Design the housing of a robot arm's large joint. Sizes are in mm; z runs along the joint axis toward the cap, from the side port's centre line.

- Gear: 106 OD, seat z −30, twelve M4 on radius 48.5; past the seat 84 OD, to z −18
- Output seal: 108 × 4, at z −61
- Stator: 85 OD, seat z −4, iron 18 long; its windings, 80 OD, stand out 4 more at each end; its leads leave at 10°, at the cap end
- Front bearing: 37 OD, z −12 to −5; 32 OD grease seal beyond it
- Bearing plate: seat z 20.5, three M3 on radius 48.5 at 60°, 180°, 300°; 5 mm brake pin on radius 46.3 at 120°
- Cap: 109.7 lip, 1.5 O-ring, rim z 54
- Side port, 0°: face 68, V-rim 98 × 3, 30° flanks, 88 neck, 76 pilot, two 4 mm dowels on radius 41.5 at 45° and 225°
- Cover ring: 113 bore, 0.5 bead z −55 to −53

Wires run from port to cap end. Peak torque: 150 Nm from the drive, and up to 340 Nm when the braked arm is forced. Dust and splashes outside; 12,000 a year.

With 12,000 a year and rooms opening three ways, this is a die casting in A380: one core from each end and one slide for the side port. Walls have 1° of draft, and machined faces carry 0.6 mm of stock.

A 4 mm bulkhead divides the gear's room from the motor's and holds the grease seal. Round the stator a sleeve rises from the bulkhead, tied to the barrel by four bosses, so the wires can pass between the two from port to cap.

The 113 mm band at the output end is turned together with the gear's seat. It then locates the casting while the stator and bearing seats are turned from the other end, which keeps gear and motor in line.

Twelve bosses take the gear's screws. At 150 Nm each carries 150 / 0.0485 / 12 = 258 N sideways, and when the braked arm is forced, 340 / 0.0485 / 12 = 584 N. Tightened to 4 kN, a screw would hold 0.15 × 4000 = 600 N by friction, which leaves nothing for a slack screw or an oily face. The screws must therefore be class 12.9, tightened to 6 kN: each then holds 0.15 × 6000 = 900 N, and still 600 N at a friction of 0.10. Their 8 mm of thread in the casting strips only above 10 kN. The thinnest wall, about 1 mm, is behind the cap's O-ring groove, where there is only seal pressure.

The part in CadQuery (millimetres):

```python
"""Large housing."""

import cadquery as cq
from math import cos, hypot, radians, sin, tan

r, front, rear, port = 58, -61, 54, 68
rim_d, neck_d, rim_tip, port_d, pilot, dowel_d, dowel_r = 98, 88, 3, 76, 3, 4, 41.5
seal_d, seal_w = 108, 4
gear_d, gear, gear_m, gear_n, gear_r, gear_screw = 106, (-52, -36, -30, -18), 4, 12, 48.5, 30
bulkhead, hub_d, shaft_seal, bearing, bearing_z = (-17, -13), 45, (32, 4), (25, 37, 7), (-12, 15)
stator_d, stack, sleeve_wall, plate = 85, (-4, 14), 3.5, (20.5, 24.5)
lead_slot, window, post_r, pin_r = 16, (28, -8, 34), 48.5, 46.3
cap_bore, band_d = 110, 113
DRAFT = 1  # degrees
STOCK = 0.6  # on die-cast faces that are machined
MILL_RUNOUT = 0.52
BREAK = 0.4  # chamfer on edges and lead-ins
REAR_WALL = 2.2
POST_ANGLES = (60, 180, 300)  # standoffs, from the side port
BRAKE_ANGLE = 120
DOWEL_ANGLES = (45, 225)
POST_W = 7
LEAD_ANGLE = 10  # the motor's leads leave the stator sleeve here
FLANK = 30  # of the V-rims
PIN_D = 5
PIN_LENGTH = 17.5
PIN_SPRING_FITTED = 7.5
SLIDE_COLLAR, SLIDE_BEAD, SLIDE_GROOVE_W = 8, 0.5, 2  # the cover ring
CAP_FIT = 0.3
SEAL_GLAND = 1.2
CAP_GLAND_DEPTH = 3.5
CAP_GLAND_W = 2
PITCH = {3: 0.5, 4: 0.7}


def slope(length, angle=DRAFT):
    return abs(length) * tan(radians(angle))


def polar(radius, angle, z=0):
    return cq.Vector(radius * cos(radians(angle)), radius * sin(radians(angle)), z)


def spread(count):
    return [(k + 0.5) * 360 / count for k in range(count)]


def corners(points):
    """A closed outline in which a third number chamfers that corner."""
    out = []
    for before, p, after in zip(points[-1:] + points[:-1], points, points[1:] + points[:1]):
        if len(p) > 2:
            out += [tuple(p[i] + (q[i] - p[i]) * p[2] / hypot(q[0] - p[0], q[1] - p[1]) for i in (0, 1)) for q in (before, after)]
        else:
            out.append(p)
    return out


def turned(points, plane="XZ"):
    """Turns an outline of (radius, height) about the plane's y axis: Z for XZ, X for ZX."""
    return cq.Workplane(plane).polyline(corners(points)).close().revolve(360, (0, 0, 0), (0, 1, 0))


def ring(bore, d, z0, z1):
    return cq.Workplane("XY", origin=(0, 0, z0)).circle(d / 2).circle(bore / 2).extrude(z1 - z0)


def lug(angle, centre, end, width, root, tip, draft=1.5):
    """A round-nosed pad from radius centre to a flat end, width across at its tip and wider at its root."""
    piece = cq.Workplane("XY", origin=(0, 0, root))
    for offset, w in ((0, width + 2 * slope(tip - root, draft)), (tip - root, width)):
        piece = (
            piece.workplane(offset=offset)
            .moveTo(centre, w / 2)
            .lineTo(end, w / 2)
            .lineTo(end, -w / 2)
            .lineTo(centre, -w / 2)
            .threePointArc((centre - w / 2, 0), (centre, w / 2))
            .close()
        )
    return piece.loft(ruled=True).rotate((0, 0, 0), (0, 0, 1), angle)


def stepped_bit(d, depth, drill_d, drill_depth):
    return turned([(0, -0.5), (d / 2, -0.5), (d / 2, depth), (drill_d / 2, depth), (drill_d / 2, drill_depth), (0, drill_depth + 0.3 * drill_d)])


def tapped(m, depth):
    return stepped_bit(m, depth, m - PITCH[m], depth + 2 * PITCH[m])


def reamed(d, depth):
    return stepped_bit(d, depth, d - 0.2, depth + MILL_RUNOUT)


def drill(body, bit, points, along):
    """Cuts holes, each with its drill's point, into the body."""
    for p in points:
        body = body.cut(cq.Workplane(obj=bit.val().moved(cq.Plane(origin=p, normal=along).location)))
    return body


# Casting
under, over = bulkhead
cast_front, cast_rear, deck = front - STOCK, rear + STOCK, plate[0] + STOCK
rear_r = r - slope(rear)
room, sleeve, seat, cast_gear = rear_r - REAR_WALL - 0.2, stator_d / 2 + sleeve_wall, stator_d / 2 - STOCK, gear_d / 2 - STOCK
ledge, hub = stack[0] + STOCK, bearing_z[0] + bearing[2]
cast_race, cast_seal = bearing[1] / 2 - STOCK, shaft_seal[0] / 2 - STOCK

housing = turned([(0, cast_front), (r - slope(cast_front), cast_front), (r, 0), (r - slope(cast_rear), cast_rear), (0, cast_rear)])

# Side port with its V-rim
bore = port_d / 2 - STOCK
housing = housing.union(turned([
    (bore - slope(port - 10), 10), (bore, port + STOCK), (rim_d / 2, port + STOCK), (rim_d / 2, port - rim_tip),
    (neck_d / 2, port - rim_tip - slope(rim_d - neck_d, FLANK) / 2), (neck_d / 2, 10)], "ZX"))

# Land for the gate
for way in (1, -1):
    housing = housing.union(cq.Workplane("XY").center(2 - r, 0).rect(4, r / 2).extrude(way * 3, taper=2))

# Gear room
gear_room = turned([(0, cast_front), (cast_gear, cast_front), (cast_gear - slope(cast_front - under), under), (0, under)])
housing = housing.cut(gear_room.faces(">Z").edges().fillet(1.5))

# Motor room, round the stator's sleeve and the bearing hub
motor_room = turned([
    (0, cast_rear), (room, cast_rear), (room - slope(cast_rear - over), over), (sleeve + slope(deck - over), over), (sleeve, deck), (seat, deck),
    (seat - slope(deck - ledge), ledge), (seat - 1.2, ledge), (seat - 1.5, over), (hub_d / 2 + 0.3, over), (hub_d / 2, hub), (cast_race, hub),
    (cast_race - 0.2, bearing_z[0] + STOCK), (cast_seal, bearing_z[0] + STOCK), (cast_seal - 0.2, under), (0, under)])
housing = housing.cut(motor_room.edges().filter(lambda e: abs(e.Center().z - over) < 0.01).fillet(1.5))

# Bosses for the gear's screws, the standoffs and the brake pin
for a in spread(gear_n):
    housing = housing.union(lug(a, gear_r, r - 2, 2 * gear_m, under + 1, gear[2] - STOCK))
sleeve_core = cq.Workplane("XY").circle(sleeve - 1).extrude(2 * r, both=True)
for a in (*POST_ANGLES, BRAKE_ANGLE):
    post = lug(a, seat, r - 1.5, PIN_D + 3 if a == BRAKE_ANGLE else POST_W, over - 1, deck, DRAFT)
    housing = housing.union(post.cut(sleeve_core))

# Ways for the motor's leads and the through wires
housing = housing.cut(lug(LEAD_ANGLE, seat - 2, sleeve + 1, lead_slot, deck + 1, stack[1] - 1, 3))
width, low, high = window
housing = housing.cut(
    cq.Workplane("YZ", origin=(r - REAR_WALL - 4.5, 0, (low + high) / 2))
    .placeSketch(cq.Sketch().rect(width, high - low).vertices().fillet(5))
    .extrude(8, taper=-3)
)

# A true band on the outside, by which the motor end is then turned; seal seat, and the H7 pilot and face for the gear
band_z = -rim_d / 2 - 2
housing = housing.cut(turned([
    (0, front - 2), (r + 1, front - 2), (r + 1, band_z), (band_d / 2, band_z), (band_d / 2, front, 0.3),
    (seal_d / 2, front, BREAK), (seal_d / 2, front + seal_w), (gear_d / 2, front + seal_w, 0.3), (gear_d / 2, gear[2]), (0, gear[2])]))

# Rim, bore for the cap's lip, deck for the bearing plate, and the seats of stator, front bearing and shaft seal
race = bearing[1] / 2
housing = housing.cut(turned([
    (0, rear + 2), (r, rear + 2), (r, rear), (cap_bore / 2, rear, BREAK),
    (cap_bore / 2, plate[0]), (stator_d / 2, plate[0], BREAK), (stator_d / 2, stack[0]),
    (race + BREAK, stack[0]), (race + BREAK, hub), (race, hub - BREAK), (race, bearing_z[0]),
    (shaft_seal[0] / 2, bearing_z[0], 0.3), (shaft_seal[0] / 2, under - 1), (0, under - 1)]))

# Groove for the cap's O-ring
gland_d = cap_bore - CAP_FIT + 2 * SEAL_GLAND
housing = housing.cut(ring(cap_bore - 1, gland_d, rear - CAP_GLAND_DEPTH, rear - CAP_GLAND_DEPTH + CAP_GLAND_W))

# Groove for the cover ring's bead
housing = housing.cut(ring(band_d - 2 * SLIDE_BEAD, band_d + 1, front + SLIDE_COLLAR - SLIDE_GROOVE_W, front + SLIDE_COLLAR))

# What the mill takes off the cast port: its face, and the seat for the neighbour's pilot
port_seat = port - pilot - 1
housing = housing.cut(turned([
    (0, port + 2), (rim_d / 2 + 1, port + 2), (rim_d / 2 + 1, port), (port_d / 2, port, BREAK), (port_d / 2, port_seat), (0, port_seat)], "ZX"))

# Screw holes for the gear
housing = drill(housing, tapped(gear_m, gear[0] + gear_screw - gear[2] + 1.2), [polar(gear_r, a, gear[2]) for a in spread(gear_n)], (0, 0, 1))

# Holes for the standoffs and the brake pin
housing = drill(housing, tapped(3, 7), [polar(post_r, a, plate[0]) for a in POST_ANGLES], (0, 0, -1))
pin_depth = PIN_LENGTH + PIN_SPRING_FITTED - (plate[1] - plate[0]) - 0.55
housing = drill(housing, reamed(PIN_D, pin_depth), [polar(pin_r, BRAKE_ANGLE, plate[0])], (0, 0, -1))

# Dowel holes in the side port
dowels = [cq.Vector(port, -dowel_r * sin(radians(a)), dowel_r * cos(radians(a))) for a in DOWEL_ANGLES]
housing = drill(housing, reamed(dowel_d, dowel_d), dowels, (-1, 0, 0))

result = housing
```
